- Air passage up the rear wall of an incubator chamber, past a cooling coil and a heater to two fans. A flat, removable baffle closes its front.
- Datum: x from the centreline, y from the cabinet's front face, z from the ground.
- Rear wall at y = 645 mm, baffle's rear face at y = 576.2, roof at z = 1015. A drip gutter below reaches z = 368.
- Coil: 244 wide over its tube ends, 40 deep, 1.1 kg, against the back, centred at z = 500. An air plate on it, 268 wide, runs forward at z = 585 to y = 578. The coil's 10 mm tubes leave rearward at x = 65 and 100, z = 450.
- Fans: 120 mm square, at x = ±63, on a plate welded between the sides.
- Left side: a 230 V heater's two M14 necks, 40 apart, one above the other, centred at y = 610, z = 640; its leads start outside the duct. The leads of a thermal cut-out inside the duct pass through a grommet in a 20 mm hole at y = 610, z = 700.
- Right side: two M8 sensor glands at y = 590, z = 510 and 455.
- Fan leads enter through a grommet, 25 across, at x = 0, z = 790.
- 4 to 80 °C, dripping wet in cold runs.
- 600 a year.

The baffle already makes the front of the passage, so the duct needs only a back, two sides and lips: a channel with four bends, laser cut from 1.21 mm stainless 304, which takes condensate and heat uncoated.

It is 270 mm wide inside. That leaves 13 mm beside the coil's tube ends, 1 mm beside its air plate and 12 mm beside the fans. The lips turn outward and lie against the baffle, with pilot holes for its screws, so they take no width from the air.

The bottom edge stops at z = 380, 12 mm above the gutter, and water on the sides drips into it.

The coil's screws pass through clearance holes in the duct's back into the chamber wall, which carries the weight. Holes of 12 mm clear the refrigerant tubes, and one of 30 mm clears the fan leads' grommet. Because a mains heater is bolted to the left side, that side also has a hole for an earth screw.

CAD program (build123d, mm):

```python
"""Duct."""

from build123d import *

def facing(way, *points):
    """Places whose z axis points along way."""
    return [Location(Plane(point, z_dir=way)) for point in points]


LEFT = (-1, 0, 0)
RIGHT = (1, 0, 0)
FRONT = (0, -1, 0)
BACK = (0, 1, 0)
BOTH = (-1, 1)
DEPTH = 720
BOTTOM = 54
LINER_T = 1.21
BASE_T = 4.76
BASE_Z = BOTTOM + BASE_T
CLEAR, PILOT = 4.5, 3.2  # for tapping screws 4.2
BAFFLE_Y = 575
REAR = 645
LIP = 22
DUCT, DUCT_Z, DUCT_Y = 135, (380, 1002), BAFFLE_Y + LINER_T
HEATER, HEATER_LEGS = facing(RIGHT, (-DUCT, 610, 640))[0], (-20, 20)
PROBE, BULB = facing(RIGHT, *[(DUCT + LINER_T, 590, z) for z in (510, 455)])  # in the return air, ahead of the coil
COIL_Z = 500
STUB_D = 10
LINES = {"suction": (100, 7.938), "liquid": (65, 6.35)}  # x and diameter
LINE_Z = (200, 450)
EARTHS = [Pos(180, 695, BASE_Z), *facing(LEFT, (-DUCT - LINER_T, 610, 560)), *facing(FRONT, (170, DEPTH, 190))]  # on base, duct and back
BAFFLE_SCREWS = facing(FRONT, *[(x * 145, BAFFLE_Y, z) for x in BOTH for z in (395, 545, 796, 927)], (0, BAFFLE_Y, 704))
DUCT_SCREWS = facing(FRONT, *[(x * 110, REAR - LINER_T, 690) for x in BOTH])
COIL_SCREWS = facing(FRONT, *[(x * 80, REAR - LINER_T - 1, COIL_Z + z * 95) for x in BOTH for z in BOTH])
LINER_GROMMETS = facing(FRONT, (-200, REAR, 660), (0, REAR, 790), (210, REAR, 480))  # heater, fans, probe and bulb
DUCT_GROMMET = facing(LEFT, (-DUCT - LINER_T, 610, 700))[0]
GROMMET_D = 20
STUBS = facing(BACK, *[(x, REAR, LINE_Z[1]) for x, _ in LINES.values()])


def folded(axis, start, end, points, t, r=None):
    """Bent sheet from start to end along the axis. The points give one face; the metal lies to their left, and r is the inside radius."""
    points = [Vector(p) for p in points]
    left = [Vector(a.Y - b.Y, b.X - a.X).normalized() for a, b in zip(points, points[1:])]
    other = [p + (m + n) * t / (1 + m.dot(n)) for p, m, n in zip(points, left[:1] + left, left + left[-1:])]
    with BuildPart() as strip:
        with BuildSketch({"X": Plane.YZ.offset(start), "Y": Plane.XZ.offset(-end), "Z": Plane.XY.offset(start)}[axis]) as section:
            Polygon(*points, *other[::-1], align=None)
            for k, radius in enumerate(r if isinstance(r, list) else [r or t] * (len(points) - 2), 1):
                outer, inner = (points[k], other[k]) if left[k - 1].cross(left[k]).Z > 0 else (other[k], points[k])
                fillet(section.vertices().sort_by_distance(outer)[0], radius + t)
                fillet(section.vertices().sort_by_distance(inner)[0], radius)
        extrude(amount=end - start)
    return strip.part


def holes(places, d, reach=10):
    """In the piece that is being built: a round hole at each place."""
    with Locations(*places):
        Cylinder(d / 2, 2 * reach, mode=Mode.SUBTRACT)


with BuildPart() as duct:
    x, front, back = DUCT + LINER_T, DUCT_Y + LINER_T, REAR
    add(folded("Z", *DUCT_Z, [(DUCT + LIP, front), (x, front), (x, back), (-x, back), (-x, front), (-DUCT - LIP, front)], LINER_T))
    holes(BAFFLE_SCREWS, PILOT)
    holes(DUCT_SCREWS + COIL_SCREWS + EARTHS[1:2], CLEAR)
    holes([DUCT_GROMMET], GROMMET_D)
    holes([HEATER * Pos(leg, 0) for leg in HEATER_LEGS], 14.5)
    holes([PROBE, BULB], 8.5)
    holes(STUBS, STUB_D + 2)
    holes(LINER_GROMMETS[1:2], 30)

result = duct.part
```
